- Supports a robot's plastic top shell from below, the removable deck panel in it, and a seat for a camera mast.
- Datum: the arm's axis in the plane of the deck, x forward.
- Shell: 3 mm thick, flat to at least y ±178. Its deck opening runs from x −449 to 8 and y ±165, and its mast opening is Ø151.6 at x −579.
- Four posts stand underneath at x −105 and −396, y ±150, each with an M4 thread.
- The panel's M3 screws are at x −30 and −425, y ±147. The mast's four are on a 116 mm circle, at 45°.
- Double-sided foam tape, 0.5 mm thick, covers the part's top: it bonds the shell, and lies under panel and mast too, where its liner stays on so that they lift off.
- The arm's Ø156 base passes through at x 0.
- Mast cables come up through its seat.
- Load: the covers and a hand's 50 N anywhere.
- Yearly need: 20.

Shell, panel and mast all rest in one plane, so one flat plate can serve them: 3 mm 5052-H32, laser-cut, with no bends.

It is a U, open at the front, where the arm's base stands between its legs with 260 mm of room. The legs run from y 130 to 176. That puts 34 mm under the panel as a ledge and 11 mm under the shell for bonding. At the rear the plate narrows to the mast's seat, with a 70 mm hole for cables.

Eight M3 threads are cut straight into the plate. The four post screws are countersunk, so they lie below the panel and the shell.

The longest overhang is the mast's seat, whose rear edge lies 238 mm behind the posts. There 50 N gives 11.9 N m. Beside the countersinks the two legs keep 37 × 3 mm each, or 111 mm³ together, so the stress is about 110 MPa, below yield.

The part in CadQuery (millimetres):

```python
"""Deck frame."""

import math
import cadquery as cq

ARM_X = 205
DECK_SLOPE = 4.5
DECK_REAR = -243
MAST_X = -372
MAST_SCREW_R = 58
DECK_POST_X = (100, -190)
DECK_POST_Y = 150
DECK_FRAME_T = 3
PANEL_SCREWS = [(x, y) for x in (-425, -30) for y in (-147, 147)]
CLEAR = {3: 3.4, 4: 4.5, 5: 5.5, 6: 6.6, 8: 9}


def both_sides(half):
    """A closed outline from its +y half."""
    return half + [(x, -y) for x, y in reversed(half)]


def on_deck(x):
    """From a level x, measured from midway between the robot's axles, to x along the deck from the arm's axis. The deck falls 4.5 degrees toward the front."""
    return (x - ARM_X) / math.cos(math.radians(DECK_SLOPE))


def deck_frame_sheet():
    """Bonded under the shell: the ledge of the deck panel and the seat of the mast. z = 0 is the plate's underside."""
    rear, mast = on_deck(DECK_REAR), on_deck(MAST_X)
    return (
        cq.Workplane("XY")
        .polyline(both_sides([(rear + 35, 130), (4, 130), (4, 176), (rear - 22, 176), (mast + 70, 92), (mast - 55, 66)]))
        .close()
        .extrude(DECK_FRAME_T)
        .edges("|Z and (not (<X or >X))").fillet(25)
        .edges("|Z and >X").fillet(5)
        .edges("|Z and <X").fillet(20)
        .faces(">Z").workplane(origin=(mast, 0, 0))
        .hole(70)
    )


def deck_frame_holes(plate):
    posts = [(on_deck(x), side * DECK_POST_Y) for x in DECK_POST_X for side in (1, -1)]
    return (
        plate
        # M3 tapped holes for the panel and the mast
        .faces(">Z").workplane(origin=(0, 0, 0))
        .pushPoints(PANEL_SCREWS)
        .hole(3)
        .faces(">Z").workplane(origin=(on_deck(MAST_X), 0, 0))
        .polarArray(MAST_SCREW_R, 45, 360, 4)
        .hole(3)
        # M4 clearance holes countersunk for ISO 10642
        .faces(">Z").workplane(origin=(0, 0, 0))
        .pushPoints(posts)
        .cskHole(CLEAR[4], 2.24 * 4, 90)
    )


result = deck_frame_holes(deck_frame_sheet())
```
